- The wheel turns a small camera through 90°, driven by a servo's pinion.
- Datum: the camera's tilt axis; distances along it count from the camera's middle.
- Shaft: a plastic pin 4.4 mm across with two flats 3.4 mm apart. The flats begin at a shoulder 11.1 mm out. The wheel must sit on it without any looseness.
- Outer neighbour: a fixed bearing face at 13.4 mm, which the wheel must not rub.
- Pinion: nylon, 24 teeth, module 0.5, 20° pressure angle, 2.2 mm wide, teeth thinned by 0.05 mm, axis 13.5 mm away.
- Room round the axis: 16.6 mm in diameter.
- Load: the servo gives at most 20 N mm.
- No lubrication after assembly; dry outdoor use.
- 60,000 wheels a year.

With 13.5 mm between the axes and 24 teeth on the pinion, module 0.5 leaves 30 teeth for the wheel: (24 + 30) x 0.5 / 2 = 13.5 mm. It is 16 mm across the tips, inside the 16.6 mm of room.

Acetal runs well dry against nylon, and moulding forms teeth and bore together. The tooth force is 20 N mm / 6 mm = 3.3 N. On a tooth 2.2 mm wide that bends the root to about 8 MPa, which is light for acetal. The teeth are thinned for 0.1 mm of backlash in the pair, so moulding scatter does not jam them.

The bore copies the pin's two flats and is 0.07 mm smaller, so the wheel presses on and has no play of its own. A 0.3 mm chamfer on one face starts it over the pin. At 2.2 mm wide it fills the space from the shoulder and leaves 0.1 mm to the fixed face.

The part in CadQuery (millimetres):

```python
"""Tilt wheel. Keyed by two flats, and shut in between the pin's shoulder and the fixed bearing face.

The origin is on the tilt axis at that shoulder, 11.1 mm from the camera's middle; z points away from the camera.
"""

import math
import cadquery as cq

LEAD_IN = 0.3
TRUNNION_D = 4.4
TRUNNION_FLATS = 3.4
MODULE = 0.5
WHEEL_TEETH = 30
GEAR_W = 2.2
GEAR_GRIP = 0.07
BACKLASH = 0.1


def gear_teeth(teeth):
    """Involute spur gear, 20 degrees, with a tooth on +x."""
    pitch_r, pressure = MODULE * teeth / 2, math.radians(20)
    base_r, root_r, tip_r = pitch_r * math.cos(pressure), pitch_r - 1.25 * MODULE, pitch_r + MODULE
    involute = lambda r: math.tan(math.acos(min(base_r / r, 1))) - math.acos(min(base_r / r, 1))
    half = lambda r: (math.pi * MODULE - BACKLASH) / 4 / pitch_r + involute(pitch_r) - involute(r)
    radii = [root_r + (tip_r - root_r) * k / 4 for k in range(5)]

    def at(r, side, tooth):
        angle = 2 * math.pi * tooth / teeth + side * half(r)
        return r * math.cos(angle), r * math.sin(angle)

    gear = cq.Workplane("XY").moveTo(*at(root_r, 1, -1))
    for k in range(teeth):
        gear = (
            gear.lineTo(*at(root_r, -1, k))
            .spline([at(r, -1, k) for r in radii[1:]], includeCurrent=True)
            .lineTo(*at(tip_r, 1, k))
            .spline([at(r, 1, k) for r in radii[-2::-1]], includeCurrent=True)
        )
    return gear.close().extrude(GEAR_W)


bore = (
    cq.Workplane("XY")
    .circle((TRUNNION_D - GEAR_GRIP) / 2)
    .extrude(GEAR_W)
    .intersect(cq.Workplane("XY").rect(TRUNNION_FLATS - GEAR_GRIP, TRUNNION_D).extrude(GEAR_W))
)

wheel = (
    gear_teeth(WHEEL_TEETH)
    .cut(bore)
    .faces("<Z")
    .edges(cq.selectors.BoxSelector((-TRUNNION_D, -TRUNNION_D, -1), (TRUNNION_D, TRUNNION_D, 1)))
    .chamfer(LEAD_IN)
)

result = wheel
```
